At the far end of a toothed belt from its motor, an idler pulley needs a support that also sets the belt's tension. The idler's M5 stud is 6 mm long and screws in 34.35 mm above a flat bed; its shoulder seats 6 mm in front of the bed's rear edge and the belt runs 19 mm in front of that edge, parallel to it. The bed has two M4 threads in line, 14 and 28 mm in front of the edge. Two such idlers, with flanges 23 mm across, stand side by side only 27 mm apart and are drawn toward each other to tighten their belts. Each carries up to 86 N along the bed, in a cleanroom, and 400 supports are needed a year.

Tension is set by shifting the whole bracket along the belt. The foot therefore has two slots, 10 mm long for M4 screws, which give 3 mm either way. Each millimetre takes up two millimetres of belt, and moving back gives the slack to slip the belt on. Toward each other the two idlers can't use it all: their flanges stand only 27 − 23 = 4 mm apart. Tighten each by 1.5 mm at most, which takes up 3 mm of belt and leaves 1 mm between the flanges.

The belt's line, 19 mm from the edge, falls between the two screws at 14 and 28 mm. Its pull therefore hardly tries to turn the bracket on the bed. The price is that the screw at 14 mm stands under the pulley, with 12.8 mm between its head and the flange. A usual 3 mm hex key, with a short arm of 20 mm, doesn't go in there; cut the arm down to 12 mm to set the tension.

Width is limited by the neighbour. At 20 mm the bracket is narrower than the 23 mm flanges, so two brackets can't meet before their pulleys do. Stress is small: 86 N acts 28 mm above the foot, on an upright 20 × 6 mm, and bends it with 2,440 / 400 = 6 N/mm². The belt's 16 mm offset from the upright adds a twist of 1,380 / 196 = 7 N/mm².

The upright is 6 mm thick to take the whole stud, and 43 mm high. I mill the angle from aluminium, in one piece.

The part in CadQuery (millimetres):

```python
"""Idler bracket."""

from math import pi
import cadquery as cq

CLEAR = {2: 2.2, 3: 3.4, 4: 4.5, 5: 5.5, 6: 6.6}
FLOOR = 5
BASE_T = 10
BASE_TOP = FLOOR + BASE_T
BED_T = 8
BED_TOP = BASE_TOP + BED_T
BLOCK_H = 16
CARRIAGE_Z, CARRIAGE_T = BED_TOP + BLOCK_H, 8
CARRIAGE_TOP = CARRIAGE_Z + CARRIAGE_T
BELT_PITCH = 3
BELT_BACK = 0.8
PULLEY_TEETH = 20
PULLEY_R = PULLEY_TEETH * BELT_PITCH / (2 * pi)
PULLEY_Z = CARRIAGE_TOP + BELT_BACK + PULLEY_R
IDLER_BRACKET_T = 6
BRACKET_FOOT = 6
IDLER_FOOT_SCREWS = [(0, -28), (0, -14)]

bracket = (
    cq.Workplane("YZ")
    .polyline([(-34, 0), (0, 0), (0, 43), (-IDLER_BRACKET_T, 43), (-IDLER_BRACKET_T, BRACKET_FOOT), (-34, BRACKET_FOOT)])
    .close()
    .extrude(10, both=True)
)

axle_hole = (
    cq.Workplane("XZ")
    .center(0, PULLEY_Z - BED_TOP)
    .circle(5 / 2)
    .extrude(IDLER_BRACKET_T)
)

# to tighten the belt
foot_slots = (
    cq.Workplane("XY")
    .pushPoints(IDLER_FOOT_SCREWS)
    .slot2D(10, CLEAR[4])
    .extrude(BRACKET_FOOT)
)

result = bracket.cut(axle_hole).cut(foot_slots)
```
